The rear arms of a small quadcopter are hollow and open below. This part closes one arm and stands the aircraft on the ground.

Origin on the arm's fold axis in its underside, x toward the motor, mm. The ground is at z −29.5.
- The arm's channel is 12 wide inside; the motor pod is a 24.4 disc round x 48.5, with a 3 wide lug that projects 1.1 at its outer end.
- The arm's screw bosses, for 1.4 tapping screws, end at z 2.3 at (11.5, 0) and z 1.0 at (48.5, ±8.3).
- A lamp lens, 8.8 x 3.4, shines down at x 25.
- The foot is a soft pad 2 thick, centred at x 54.1. Its soft stem is 4 long, 3.9 x 6.3 at the pad and slightly tapered. It must hold without glue.
- A hard landing puts 7.4 N on the foot.

Two per aircraft, 200,000 a year.

One ABS moulding does both jobs, which saves a joint where the landing load comes in. A 1 mm strip, 11.8 mm wide, fits between the beam's walls with 0.1 mm a side. A 1.5 mm sole closes the pod and follows its disc and lug. The sole is dished by 0.5 mm from above to save weight, but the dish leaves the leg's walls whole.

The leg is a tapered tube with 1 mm walls, 7.4 x 9.8 mm at the top and 5.4 x 7.8 mm at the foot. It ends at z −27.5, which leaves the pad's 2 mm to the ground. Its bore widens upward from 3.4 x 5.8 mm. The stem is squeezed by 0.25 mm a side at the mouth and swells behind it, so the foot stays in.

Three counterbored cups meet the arm's bosses and sink the screw heads. A 9 x 3.6 mm window takes the lens.

The part in FreeCAD (millimetres):

```python
"""Rear leg cover."""

import math
import FreeCAD as App
import Part
from FreeCAD import Vector

THIN_WALL = 1.0
DRAFT = 1.0
FINE_DRAFT = 0.6
SMALL_CLEAR = 1.6
SMALL_SINK = 3.0
SMALL_CUP = 5.0
REAR_HINGE = (49.5, 59, 29.5)
ARM_LENGTH = 48.5
BEAM_HALF = 7
POD_RADIUS = 12.2
LUG_WIDTH = 3
LUG_PROUD = 1.1
SOLE, SOLE_DISH, COVER_START, COVER_END = 1.5, (21.6, 0.5), 8.8, 38.6
COVER_SCREWS = [(11.5, 0, 1.3), (ARM_LENGTH, 8.3, 0), (ARM_LENGTH, -8.3, 0)]  # x, y, z under the head
LEG_OFFSET, LEG_TOP, LEG_TAPER, LEG_CHAMFER = 5.6, (7.4, 9.8), 1, 1.6
FOOT_HEIGHT = 2
LIGHT_X = 25
LIGHT_WINDOW = (9, 3.6)


def tan(degrees):
    return math.tan(math.radians(degrees))


def both_sides(half):
    """An outline from its right half."""
    return [*half, *[(-x, y) for x, y in reversed(half)]]


def rectangle(x0, x1, y0, y1):
    return [(x0, y0), (x1, y0), (x1, y1), (x0, y1)]


def outline(points, z, inset=0.0):
    """A closed wire through the points at z, its edges moved in by inset."""
    area = sum(a[0] * b[1] - b[0] * a[1] for a, b in zip(points, [*points[1:], points[0]]))
    corners = [Vector(x, y, z) for x, y in (points if area > 0 else points[::-1])]
    inward = [Vector(0, 0, 1).cross(b - a).normalize() for a, b in zip(corners, [*corners[1:], corners[0]])]
    moved = [p + (inward[k - 1] + inward[k]) * (inset / (1 + inward[k - 1].dot(inward[k]))) for k, p in enumerate(corners)]
    return Part.makePolygon([*moved, moved[0]])


def tiers(points, *levels):
    """A ruled solid through one outline at several (z, inset)."""
    return Part.makeLoft([outline(points, z, inset) for z, inset in levels], True, True)


def drafted(points, z0, z1, draft=DRAFT, inset=0.0):
    """A prism that has the outline at z0 and narrows toward z1."""
    return tiers(points, (z0, inset), (z1, inset + abs(z1 - z0) * tan(draft)))


def post(at, diameter, z0, z1, draft=FINE_DRAFT):
    """A round post, or the hole for one, that has the diameter at z0 and narrows toward z1."""
    radius, height = diameter / 2, abs(z1 - z0)
    return Part.makeCone(radius, radius - height * tan(draft), height, Vector(*at, z0), Vector(0, 0, 1 if z1 > z0 else -1))


def boss(at, diameter, tip, root):
    """A boss, or a counterbore, that has the diameter at its tip and widens toward its root."""
    return post(at, diameter, tip, root, -FINE_DRAFT)


def guard_lug():
    rim = ARM_LENGTH + POD_RADIUS
    return rectangle(rim - 0.9, rim + LUG_PROUD, -LUG_WIDTH / 2, LUG_WIDTH / 2)


def leg_outline(x=ARM_LENGTH + LEG_OFFSET):
    a, b, c = LEG_TOP[0] / 2, LEG_TOP[1] / 2, LEG_CHAMFER
    return [(x + u, v) for u, v in both_sides([(a - c, -b), (a, c - b), (a, b - c), (a - c, b)])]


def leg_body(height, wall=0.0):
    """A leg, from the beam's underside down to its foot; with wall, its bore."""
    return tiers(leg_outline(), (0, wall), (FOOT_HEIGHT - height, wall + LEG_TAPER))


def leg_cover_sinks():
    return [boss((x, y), SMALL_SINK, seat, -SOLE - 1) for x, y, seat in COVER_SCREWS]


def sole_dish():
    """Thins the sole from above, between the strip and the leg."""
    lands = [drafted(points, 0, -SOLE, 0) for points in (leg_outline(), rectangle(COVER_START, COVER_END, -BEAM_HALF, BEAM_HALF))]
    return post((ARM_LENGTH, 0), SOLE_DISH[0], 0, -SOLE_DISH[1], 15).cut(lands)


def light_window():
    length, width = LIGHT_WINDOW
    box = Part.makeBox(length, width, 3, Vector(LIGHT_X - length / 2, -width / 2, 0))
    return box.makeFillet(1, [e for e in box.Edges if e.BoundBox.ZLength > 1])


height = REAR_HINGE[2]

half = BEAM_HALF - THIN_WALL - 0.1
cover = post((ARM_LENGTH, 0), 2 * POD_RADIUS, 0, -SOLE, 15)
cover = cover.fuse([drafted(guard_lug(), 0, -SOLE), leg_body(height)]).removeSplitter()
cover = cover.cut(sole_dish()).removeSplitter()
cover = cover.fuse(drafted(rectangle(COVER_START, COVER_END, -half, half), 0, THIN_WALL)).removeSplitter()
cover = cover.fuse([boss((x, y), SMALL_CUP, seat + THIN_WALL, 0 if seat else -SOLE_DISH[1]) for x, y, seat in COVER_SCREWS]).removeSplitter()
cover = cover.cut([leg_body(height, THIN_WALL), *leg_cover_sinks()]).removeSplitter()
holes = [Part.makeCylinder(SMALL_CLEAR / 2, 3, Vector(x, y, 0)) for x, y, _ in COVER_SCREWS]
cover = cover.cut([*holes, light_window()]).removeSplitter()

result = cover
Part.show(result)
```
